The operator steers our manipulator by a grip on an upright post. This part holds the post out from a sliding plate.

Datum: the plate's rear face.
- The plate is flat, 8 mm thick, and offers 115 mm of height for the joint.
- The post is a tube 25.4 mm across, with its axis 113.8 mm from the plate. Its top 90 mm are free for you; the grip takes the rest.
- The grip's middle is 208 mm below the post's top.

Allow for a careless push of 200 N at the grip, in any direction. Hands pass close by, and water must run off. One per machine, 30 a year.

A sideways push is the hard case, because the grip hangs below: with the arm's middle 24 mm under the post's top, 200 N on 185 mm twists it with 37 N m. A thin bracket would feel springy in the hand, so I take 9.53 mm plate. At the post the arm is 32 mm tall, and the twist gives about 47 MPa in shear, which stainless 304 carries easily.

The bending grows toward the sliding plate, so the arm grows too, from 32 to 64 mm, along one straight slope underneath. It is 101 mm long, just the gap between the plate and the post's surface, and is welded at both ends.

Standing on edge, it has a top less than 10 mm wide, so little water stays on it. The shape is four straight cuts with no holes or folds, all made by the laser. That leaves sharp edges where hands pass close by, so the four long ones, two above and two below, are rounded to 1 mm before the arm is welded in.

CAD program (FreeCAD, mm):

```python
"""Handle arm, drawn lying on its side: x = 0 is the sliding plate's rear face, x runs to the post, and y is up, from the arm's top edge."""

import FreeCAD as App
import Part
from FreeCAD import Vector

T8 = 7.94
T10 = 9.53
MAST_W = 44.45
MAST = MAST_W / 2
RAIL_H = 28
SLIDE_X = -MAST - RAIL_H
SLIDE_BACK = SLIDE_X - T8
HANDLE_POST_X = -172
HANDLE_POST_D = 25.4
ARM_H = 32
ARM_L = SLIDE_BACK - HANDLE_POST_X - HANDLE_POST_D / 2

profile = Part.makePolygon([
    Vector(0, 0, 0),
    Vector(0, -2 * ARM_H, 0),
    Vector(ARM_L, -ARM_H, 0),
    Vector(ARM_L, 0, 0),
    Vector(0, 0, 0),
])
arm = Part.Face(profile).extrude(Vector(0, 0, T10))
long_edges = sorted(arm.Edges, key=lambda e: e.Length)[-4:]
arm = arm.makeFillet(1, long_edges)  # the four long edges, for the hands that pass close by

result = arm
Part.show(result)
```
